- Job: in a bench syringe pump, it turns a belt's rotation into the pusher's travel. 300 a year.
- Positions along the axis, from the thrust bearing's left face, plus to the right:
  - thrust bearing, bore 6 mm: 0 to 9; thin nut M6 x 0.75 holding it: 9 to 12
  - 35-tooth pulley, bore 5: 12 to 21, with two M3 set screws at right angles at 16.5
  - free bearing, bore 6, sliding in its housing: -160.1 to -155.1
  - bronze drive nut, 15.9 long, threaded to suit, wound on from the left: centre runs from -139.85 to -17.35
- Room: a 9 mm bore through the pusher; the end holes close at -162.6 and 22.
- Motor: 3200 steps a turn, 20-tooth pulley. Step 0.25 µm at most; 60 mm/min at least at 5000 steps/s.
- Load: leftward pull of 294 N, about 450 N at stall. It mustn't run back unpowered.
- Greased thread; spills and 70 % ethanol.

Step and speed leave a narrow band for the lead. M8 x 1.25 steps 1.25 x 20 / 35 / 3200 = 0.223 µm and reaches 67 mm/min. A lead of 1.5 would step 0.268 µm; a lead of 1 would reach only 54 mm/min. The lead angle of 3.2° holds the load while thread friction stays above about 0.05.

It is turned from 8 mm bar in 303 stainless, which cuts cleanly and stands spills and ethanol.

- The thread is 147 mm long and ends 1.3 mm beyond the nut's last position. The next 8.1 mm stay plain, so the thrust bearing meets a full shoulder.
- Both journals are 5.98 mm, below the M8 root, so the drive nut passes over the left one.
- The pull leaves through the M6 x 0.75 thread: 450 N / 20.3 mm² = 22 N/mm² at its root.
- The 4.98 mm spigot lets bearing and thin nut slide on. Two flats at right angles, 2 mm from the axis, take the pulley's set screws.

CAD program (OpenSCAD, mm):

```openscad
// Lead screw. Along z from its left shoulder.

$fn = 96;

EDGE = 0.3;
PLATE_X = -91;
PLATE_T = 12;
HOLDER_X = 82;
HOLDER_W = 30;
CLIP_GROOVE = 1.1;
CLIP_LAND = 1.5;
SCREW_D = 8;
JOURNAL_D = 6;
JOURNAL_PLAY = 0.02;
FREE_BEARING = [13, 5, 8.2];  // 686: outside, width, inner ring
FIXED_BEARING = [17, 9, 9];  // 30/6
FREE_PLAY = 0.5;
LOCK_NUT_T = 3;
// carries the large pulley, with a flat for each set screw
SPIGOT_D = 5;
SPIGOT_L = 9;
SPIGOT_FLAT = 2;
FLAT_L = 8;
SCREW_X = PLATE_X + PLATE_T / 2 - FREE_PLAY;  // left shoulder
BEARING_X = HOLDER_X - HOLDER_W / 2 + CLIP_LAND + CLIP_GROOVE;  // right shoulder
PULLEY_X = BEARING_X + FIXED_BEARING[1] + LOCK_NUT_T;
SHANK_L = BEARING_X - SCREW_X;
FREE_JOURNAL_L = FREE_BEARING[1];
DRIVE_JOURNAL_L = PULLEY_X - BEARING_X;
SCREW_END = SHANK_L + DRIVE_JOURNAL_L + SPIGOT_L;
eps = 0.01;

module turned() {
    shank_r = SCREW_D / 2;
    journal_r = (JOURNAL_D - JOURNAL_PLAY) / 2;
    spigot_r = (SPIGOT_D - JOURNAL_PLAY) / 2;
    journal_end = SHANK_L + DRIVE_JOURNAL_L;

    rotate_extrude()
        polygon([
            [0, -FREE_JOURNAL_L],
            [journal_r - EDGE, -FREE_JOURNAL_L],
            [journal_r, -FREE_JOURNAL_L + EDGE],
            [journal_r, 0],
            [shank_r, 0],
            [shank_r, SHANK_L],
            [journal_r, SHANK_L],
            [journal_r, journal_end - EDGE],
            [journal_r - EDGE, journal_end],
            [spigot_r, journal_end],
            [spigot_r, SCREW_END - EDGE],
            [spigot_r - EDGE, SCREW_END],
            [0, SCREW_END]
        ]);
}

difference() {
    turned();
    for (a = [0, 90])
        rotate([0, 0, a])
            translate([SPIGOT_FLAT, -SPIGOT_D / 2, SCREW_END - FLAT_L])
                cube([SPIGOT_D, SPIGOT_D, FLAT_L + eps]);
}
```
